- Sets the height of a pipette's first stop; moved only at calibration, and must not creep afterwards.
- Datum: its lower face at mid setting. Range 1 mm up or down, where 1 mm is 20 µL.
- Handle bore: thread M18 × 1 from -1 to 3.8 mm, then a smooth bore 18.2 mm across to 7 mm. A ledge at -1 mm ends the downward travel.
- A sprung sleeve presses on the lower face between 7.2 and 8.2 mm radius, with up to 13 N.
- An 8 mm plunger shank slides through the centre.
- Access is from above, through an 18.6 mm well.
- Any bought parts must be catalogue sizes. Steam at 121 °C.
- Quantity: 20,000 a year.

A 1 mm pitch makes one turn worth 20 µL, so an eighth of a turn is 2.5 µL, fine enough to set by weighing. The load is only 13 N. What matters is that the nut stays put and keeps its size in steam, hence PPS-GF40.

The thread covers the lower 4.7 mm. Behind it a groove 2 mm wide takes a 15.5 × 1.5 O-ring, squeezed 20% in the smooth bore. This brakes the nut at any angle, with no lock nut to disturb the setting.

The bore is 8.24 mm at its narrowest, clear of the shank. Eight blind holes for a pin key lie on a 6.05 mm radius, which leaves about 0.85 mm of wall both to the bore and to the groove. They are 6 mm deep and stop 2 mm above the lower face. Jaws in the tool form thread and groove.

CAD program (CadQuery, mm):

```python
"""Calibration nut."""

import cadquery as cq

SQUEEZE = 0.2
CALIBRATION_D = 18
BRAKE_CORD = 1.5  # behind the thread a dry O-ring locks it, in a smooth bore
CALIBRATION_BRAKE_R = 9.1
CALIBRATION_BRAKE_Z = 191.2
CALIBRATION_Z = 185.5
CALIBRATION_H = 8


def turned(*points):
    """A solid of revolution through (radius, height) points."""
    return cq.Workplane("XZ").polyline(points).close().revolve(360, (0, 0, 0), (0, 1, 0))


def brake_groove(bore_r, z):
    root = bore_r - BRAKE_CORD * (1 - SQUEEZE)
    return turned((root, z - 1), (11, z - 1), (11, z + 1), (root, z + 1))


nut = turned((4.12, 0), (CALIBRATION_D / 2, 0), (CALIBRATION_D / 2, CALIBRATION_H), (4.2, CALIBRATION_H))
nut = nut.cut(brake_groove(CALIBRATION_BRAKE_R, CALIBRATION_BRAKE_Z - CALIBRATION_Z))

# for the calibration key
key_hole = turned((0, 2), (0.9, 2), (1, CALIBRATION_H), (0, CALIBRATION_H)).val()
key_holes = (
    cq.Workplane("XY")
    .polarArray(6.05, 0, 360, 8)
    .eachpoint(lambda loc: key_hole.moved(loc), useLocalCoordinates=True)
)

result = nut.cut(key_holes)
```
